- Wrist-side body and cylinder of a pneumatic tool changer. Datum: mating face z = 0, body toward −z.
- Adapter behind: four M5 screws at 45° on a 44.5 mm circle, 30 H7 recess 3.5 deep, 6 mm dowel 19 mm out at 90°.
- Flange in front, 42.97 × 5 mm, flush: four M2.5 screws to z −10.7, 33 mm circle from 20°; 3×10 dowel 16.5 mm out at 270°, top z −0.2; 26×1 O-ring behind.
- 25 mm piston: rear end stops at z −20.5, seal sweeps −8.6 to −18.1.
- Six bushings, shanks 5.3 × 4 mm, 50 mm circle: −15, 5, 25, 155, 175, 195°.
- Eight M5 fittings, 9.5 wide, clear of the adapter.
- Module at y = 25.5: lugs 5.8 × 3.5 × 4 at x ±6.25, top z −7, M2 at y 23.5.
- 0.7 MPa; 1.9 kN pulls the flange outward.
- Within 70 mm diameter, 22 mm thick plus recess. 800 a year.

The body is cylinder, manifold and bracket in one, and it moves with the robot. 6061-T6, turned and milled from bar and then anodised, keeps it light. The 25 mm cylinder and the 43 mm flange seat are bored in one chucking so that the piston runs true.

The cylinder is blind. Its floor is 2.5 mm thick and reaches into the 3 mm pilot that fills the adapter's recess, so the plate itself is only 20 mm thick. At 0.7 MPa the floor sees 0.75 × 0.7 × 12.5² / 2.5² = 13 MPa.

The two piston ports are staggered on the flat opposite the module. The lower one lies 5 mm from the rear face, so a 9.5 mm fitting just clears the adapter. From each port a 1.2 mm feed slants 20° to its end of the cylinder. The front feed opens in a 25.6 mm relief that the seal never reaches. The six air lines run at the rim, with ports 11 mm behind the face.

CAD program (build123d, mm):

```python
"""Master body."""

from math import cos, radians, sin, tan
from build123d import *

BODY_D, FLATS = 60, 51
MASTER_T = 20
EDGE = 0.3  # edge break and lead-in
MOUNT_PCD, MOUNT_ANGLE = 44.5, 45
MASTER_BOLT_D, MASTER_BOLT_CB, MASTER_BOLT_DEPTH = 5.5, 9.5, 5.5  # for ISO 4762 M5
ROBOT_DOWEL_D, ROBOT_DOWEL_Y = 6, 19  # H7, for an ISO 2338 pin in the wrist adapter
PILOT_D, PILOT_H, PILOT_PLAY = 30, 3, 0.03  # 30 g7, for an H7 recess in the wrist adapter, inside its bolts and dowel
INNER_PCD = 33  # the flange's dowel and screws
DOWEL_D = 3
DOWEL_L = 10
DOWEL_SUNK = 0.2
DOWEL_PRESS = 0.02
DOWEL_DRILL_D = 2.8
DOWEL_DRILL = 11.3
TAP_DRILL = {1.6: 1.25, 2: 1.6, 2.5: 2.05, 3: 2.5, 4: 3.3, 5: 4.2, 10: 9}
POINT = 140  # drill points
AIR_PCD, AIR_FIRST, AIR_STEP, AIR_D = 50, -15, 20, 3
AIR_ANGLES = [a for k in range(3) for a in (AIR_FIRST + k * AIR_STEP, 180 - AIR_FIRST - k * AIR_STEP)]
PORT_M, PORT_THREAD, PORT_DRILL = 5, 6.1, 7.3  # ISO 16030 M5 x 0.8 for push-in fittings: 4.5 of full thread and a bottoming tap's lead
SPOT_D, SPOT_R = 9.5, 29.4
MASTER_PORT_Z = -11
AIR_PAST = 1.5  # the axial drilling runs past the port's axis
BUSH_HOLE = 5
BUSH_L = 4
BORE, STROKE = 25, 7.5
RELIEF_D, RELIEF_Z, BORE_LEAD = 25.6, -7.6, 0.6  # the unlock feed opens here, where the piston's seal never reaches it
FACE_SEAL_ID, FACE_SEAL_CORD, FACE_GROOVE_DEPTH = 26, 1, 0.75
FACE_GROOVE_D = FACE_SEAL_ID + 2 * FACE_SEAL_CORD
PISTON_T = 5.2
PISTON_BOSS_H = 1.2
UNLOCK_PORT, LOCK_PORT = (-5.5, -10.5), (8, -15)  # x and z on the free flat; a fitting as wide as a spot face clears the wrist adapter
FEED_D, FEED_OFFSET, FEED_L = 1.2, 1.2, 10.2
FEED_SLANT = 90 - POINT / 2  # square to the port's drill cone, and out to the cylinder's ends, beyond the seal's track
FLANGE_D = 43
FLANGE_T = 5
CAGE_NECK_Z = -6.6
CAGE_SCREW_ANGLE = 20
CAGE_SCREW_M = 2.5
CAGE_THREAD = 6.5
CAGE_DRILL = 7.5
WEDGE = 1.3  # with a tool on, the locked piston is drawn this far short of its front stop
UNLOCKED = WEDGE - STROKE
PISTON_FRONT = CAGE_NECK_Z - WEDGE
PISTON_BACK = PISTON_FRONT - PISTON_T - PISTON_BOSS_H
CYLINDER_FLOOR = PISTON_BACK + UNLOCKED
LUG_X, LUG_Y, LUG_M = 6.25, 23.5, 2
LUG_W = 6
LUG_L = 4
LUG_R = 1.6
LEDGE_Z = -7
LUG_END_PLAY = 0.2
BELOW = (Align.CENTER, Align.CENTER, Align.MAX)
ABOVE = (Align.CENTER, Align.CENTER, Align.MIN)


def polar(d, angle):
    return d / 2 * cos(radians(angle)), d / 2 * sin(radians(angle))


def circle_of(d, first, count=4):
    return [polar(d, first + k * 360 / count) for k in range(count)]


MOUNTS = circle_of(MOUNT_PCD, MOUNT_ANGLE)
AIR_LINES = [polar(AIR_PCD, a) for a in AIR_ANGLES]
CAGE_SCREWS = circle_of(INNER_PCD, CAGE_SCREW_ANGLE)
DOWEL = (0, -INNER_PCD / 2)
ROBOT_DOWEL = (0, ROBOT_DOWEL_Y)
LUGS = [(-LUG_X, LUG_Y), (LUG_X, LUG_Y)]
FEEDS = [Axis((x, PORT_DRILL - FLATS / 2, z + side * FEED_OFFSET), (0, *polar(2, side * FEED_SLANT))) for (x, z), side in ((UNLOCK_PORT, 1), (LOCK_PORT, -1))]


def level(z, points):
    """Places on a face that looks toward +z."""
    return [Location((x, y, z)) for x, y in points]


def radial(angle, r, z):
    """A plane that looks outward at this angle."""
    return Plane((*polar(2 * r, angle), z), x_dir=(0, 0, 1), z_dir=(*polar(2, angle), 0))


def half_section(points, *rounds):
    """The sketch of a turned piece, from (radius, z) corners; rounds are (corner, radius)."""
    with BuildSketch(Plane.XZ) as section:
        with BuildLine():
            Polyline(*points, close=True)
        make_face()
        for corner, radius in rounds:
            fillet(section.vertices().sort_by_distance((*corner, 0))[0], radius)
    return section.sketch


def blind_hole(d, depth, wider=None, wider_depth=0):
    """What a drill, and a tap or reamer after it, take out below z = 0."""
    mouth = [(wider / 2 + EDGE, 0), (wider / 2, -EDGE), (wider / 2, -wider_depth), (d / 2, -wider_depth)] if wider else [(d / 2, 0)]
    with BuildPart() as hole:
        revolve(half_section([(0, 0), *mouth, (d / 2, -depth), (0, -depth - d / 2 / tan(radians(POINT / 2)))]), Axis.Z)
    return hole.part


def tapped_hole(m, thread_depth, depth):
    return blind_hole(TAP_DRILL[m], depth, m, thread_depth)


def dowel_seat(floor):
    """The reamed hole for a dowel, in a recess whose floor lies this deep."""
    return blind_hole(DOWEL_DRILL_D, DOWEL_DRILL - floor, DOWEL_D - DOWEL_PRESS, DOWEL_SUNK + DOWEL_L - floor)


def plate_blank(thickness, port_z, module_sides):
    """The disc with two flats, six air ports, and pockets for a module's lugs."""
    port = tapped_hole(PORT_M, PORT_THREAD, PORT_DRILL)
    airway = blind_hole(AIR_D, AIR_PAST - port_z)
    with BuildPart() as plate:
        with BuildSketch():
            Circle(BODY_D / 2)
            Rectangle(BODY_D + 2, FLATS, mode=Mode.INTERSECT)
        extrude(amount=-thickness)
        chamfer(plate.edges().group_by(Axis.Z)[0] + plate.edges().group_by(Axis.Z)[-1], EDGE)
        with Locations(*[radial(a, SPOT_R, port_z) for a in AIR_ANGLES]):
            Cylinder(SPOT_D / 2, BODY_D / 2 - SPOT_R + 1, align=ABOVE, mode=Mode.SUBTRACT)
            add(port, mode=Mode.SUBTRACT)
        with Locations(*AIR_LINES):
            add(airway, mode=Mode.SUBTRACT)
        for side in module_sides:
            with BuildSketch(Plane.XZ.offset(-side * FLATS / 2)):
                with Locations(*[(x, LEDGE_Z - thickness / 2) for x, _ in LUGS]):
                    RectangleRounded(LUG_W, thickness, LUG_R)
            extrude(amount=side * (LUG_L + LUG_END_PLAY), mode=Mode.SUBTRACT)
            with Locations(*[(x, side * y) for x, y in LUGS]):
                Hole(LUG_M / 2, -LEDGE_Z + 1)
    return plate.part


blank = plate_blank(MASTER_T, MASTER_PORT_Z, [1])
cage_thread = tapped_hole(CAGE_SCREW_M, CAGE_THREAD, CAGE_DRILL)
port, feed = tapped_hole(PORT_M, PORT_THREAD, PORT_DRILL), blind_hole(FEED_D, FEED_L)
dowel_hole = dowel_seat(FLANGE_T)
groove = -FLANGE_T - FACE_GROOVE_DEPTH
cylinder = half_section([(0, 0), (FLANGE_D / 2 + EDGE, 0), (FLANGE_D / 2, -EDGE), (FLANGE_D / 2, -FLANGE_T), (FACE_GROOVE_D / 2, -FLANGE_T),
                         (FACE_GROOVE_D / 2, groove), (RELIEF_D / 2, groove), (RELIEF_D / 2, RELIEF_Z), (BORE / 2, RELIEF_Z - BORE_LEAD),
                         (BORE / 2, CYLINDER_FLOOR), (0, CYLINDER_FLOOR)])
with BuildPart() as body:
    add(blank)
    with Locations((0, 0, -MASTER_T)):
        Cylinder((PILOT_D - PILOT_PLAY) / 2, PILOT_H, align=BELOW)
    chamfer(body.edges().group_by(Axis.Z)[0], EDGE)
    revolve(cylinder, Axis.Z, mode=Mode.SUBTRACT)
    with Locations(*MOUNTS):
        CounterBoreHole(MASTER_BOLT_D / 2, MASTER_BOLT_CB / 2, MASTER_BOLT_DEPTH)
    with Locations(ROBOT_DOWEL):
        Hole(ROBOT_DOWEL_D / 2)
    with Locations(*AIR_LINES):
        CounterSinkHole(BUSH_HOLE / 2, BUSH_HOLE / 2 + EDGE, BUSH_L, 90)
    with Locations((*DOWEL, -FLANGE_T)):
        add(dowel_hole, mode=Mode.SUBTRACT)
    with Locations(*level(-FLANGE_T, CAGE_SCREWS)):
        add(cage_thread, mode=Mode.SUBTRACT)
    # unlock and lock ports, each with a feed hole to its end of the cylinder
    with Locations(Plane.XZ.offset(FLATS / 2)):
        with Locations(UNLOCK_PORT, LOCK_PORT):
            add(port, mode=Mode.SUBTRACT)
    with Locations(*[Plane(f.position, z_dir=-f.direction) for f in FEEDS]):
        add(feed, mode=Mode.SUBTRACT)

result = body.part
```
